- Needed: heat insulation for the roof and floor of an oven chamber, two pieces on each; 4,000 a year.
- Datum: the middle of a heater on the wall, with the wall's outside as z 0.
- The heater is 4 thick and reaches 300 °C. Its two terminals stand at x ±131, up to z 17, with leads running out to the chamber's corners.
- Stiffening hoops 30 high stand on the wall. The space between them is 124 wide, from y −62 to +62; behind the rear hoop it is the same, up to the chamber's back wall.
- Steel braces 20 wide at x ±70 rise from the heater at y −45 to the top of the hoop at y −62. For the heater on that hoop's other side they rise at y +45 to +62. Their feet, 2 thick, lie on the heater up to z 6, and run 55 mm in from where the rise begins.
- The chamber is 421 wide outside. The insulation of its side walls stands out to 30 mm from them and ends level with z 5; its ends must be covered.
- A second blanket is laid over the hoops at z 30.

Glass-fibre blanket, a needled felt for 550 °C, has ample reserve over a 300 °C heater and yields round small unevenness. It is cut flat from the roll on the flat-bed table; no tool is needed, and all cut-outs come in the same pass.

The piece is 25 mm thick and lies from z 5 to z 30, just over the heater and level with the hoops, so the next blanket lies flat. Over the braces' feet the felt gives by 1 mm. Its width of 124 fills the space between the hoops. Its length is 421 + 2 × 30 = 481 mm, which covers the ends of the side walls' insulation.

From each end a slot 16 mm wide runs in past the terminal, so terminals and leads stay free. Two notches, 24 wide and 17 deep, clear the rising braces by 2 mm on each side. They are on one edge only; turned round, the same piece serves on the hoop's other side.

The model, in build123d:

```python
"""Long insulation. Its underside is z = 0 here, and lies 5 mm off the chamber's wall."""

import math
from build123d import *

CHAMBER_W = 415
WALL = 3
OUTER_W = CHAMBER_W + 2 * WALL
RIB_W = 40
RIB_H = 30
HEATER_T = 4
HEATER_PITCH = 164
POST_PITCH = 262
BRACE_W = 20
BRACE_PITCH = 140
BRACE_CROWN = 44
BRACE_SLOPE = 60
BRACE_SPAN = BRACE_CROWN + 2 * (RIB_H - HEATER_T) / math.tan(math.radians(BRACE_SLOPE))
MAT_T = 25
MAT_PLAY = 2
MAT_W = HEATER_PITCH - RIB_W
LEAD_HOLE = 16
CUT = Mode.SUBTRACT


def row(middle, pitch, count=2):
    return [middle + pitch * (k - (count - 1) / 2) for k in range(count)]


length = OUTER_W + 2 * RIB_H

with BuildPart() as mat:
    with BuildSketch():
        Rectangle(length, MAT_W)
        with GridLocations(length, 0, 2, 1):
            SlotCenterToCenter(length - POST_PITCH, LEAD_HOLE, mode=CUT)
        with Locations([(x, -HEATER_PITCH / 2) for x in row(0, BRACE_PITCH)]):
            RectangleRounded(BRACE_W + 2 * MAT_PLAY, BRACE_SPAN, MAT_PLAY, mode=CUT)
    extrude(amount=MAT_T)

result = mat.part
```
